This is the pipe end that a firehose nozzle is clamped to, after the last elbow of a water monitor. The elbow is stainless, 88.9 mm outside with a 3 mm wall. A loose nut with an 89.3 mm lip, 7 mm thick, pulls the nozzle on and must turn freely behind it. The nozzle has a 90 mm socket, 14.6 mm deep, with a 2 mm flat gasket at its bottom that wants 0.4 mm of squeeze. It may be clamped at any angle about its axis. At 10 bar the joint is pushed apart with up to 6.4 kN. 100 a year.

Any clamping angle means plain round faces and no thread on this piece. It is turned from 304 and welded to the elbow, with the nut slipped on first because it can't pass the collar afterwards.

The weld end is 88.9 mm across and 20 mm long. The nut's lip takes 7 mm of that and leaves 13 mm for the weld. Then comes the collar, 96 mm across and 5 mm thick. The lip bears on a ring about 2.3 mm wide after the chamfers, so 6.4 kN presses with some 9 MPa.

In front of the collar, an 89.8 mm nose centres the nozzle in its socket. It is 13 mm long. With the socket 14.6 mm deep, 1.6 mm is left for the 2 mm gasket when the nozzle meets the collar, which sets the squeeze without relying on how hard the nut is tightened. The bore is 76 mm, and widens to the elbow's 82.9 mm at the weld end, in a taper 12 mm long. A straight bore wouldn't suit the weld: the end would be 6.45 mm thick against the elbow's 3 mm, which would leave a 3.45 mm step facing the water and make the weld's root hard to fuse. The taper ends 1 mm before the nut's lip begins, so the wall is at its full thickness under the lip.

The model, in FreeCAD:

```python
"""Nozzle spud."""

import math
import FreeCAD as App
import Part
from FreeCAD import Vector

EDGE = 0.5  # lead-in chamfer on turned ends, shoulders and bores
PIPE_D, PIPE_WALL = 88.9, 3  # of the elbow
outside = [(PIPE_D, 20), (96, 5), (89.8, 13)]
inside = [(PIPE_D - 2 * PIPE_WALL, 76, 12), (76, 26)]  # the bore tapers out to meet the elbow's at the weld


def contour(steps, start, way):
    """(r, z) along the outside (way 1) or the bore (way -1), with a chamfer on each square edge that stands out."""
    points, z = [], start
    for k, (*ds, length) in enumerate(steps):
        r0, r1 = ds[0] / 2, ds[-1] / 2
        before = way * (r0 - steps[k - 1][-2] / 2) if k else math.inf
        after = way * (r1 - steps[k + 1][0] / 2) if k + 1 < len(steps) else math.inf
        square = r0 == r1 and length > 3 * EDGE
        points += [(r0 - way * EDGE, z), (r0, z + EDGE)] if square and before > 2 * EDGE else [(r0, z)]
        z += length
        points += [(r1, z - EDGE), (r1 - way * EDGE, z)] if square and after > 2 * EDGE else [(r1, z)]
    return [p for p, q in zip(points, points[1:] + [None]) if p != q]


def half_section(outside, inside):
    points = [Vector(r, 0, z) for r, z in contour(outside, 0, 1) + contour(inside, 0, -1)[::-1]]
    return Part.Face(Part.makePolygon(points + points[:1]))


result = half_section(outside, inside).revolve(Vector(0, 0, 0), Vector(0, 0, 1), 360)
Part.show(result)
```
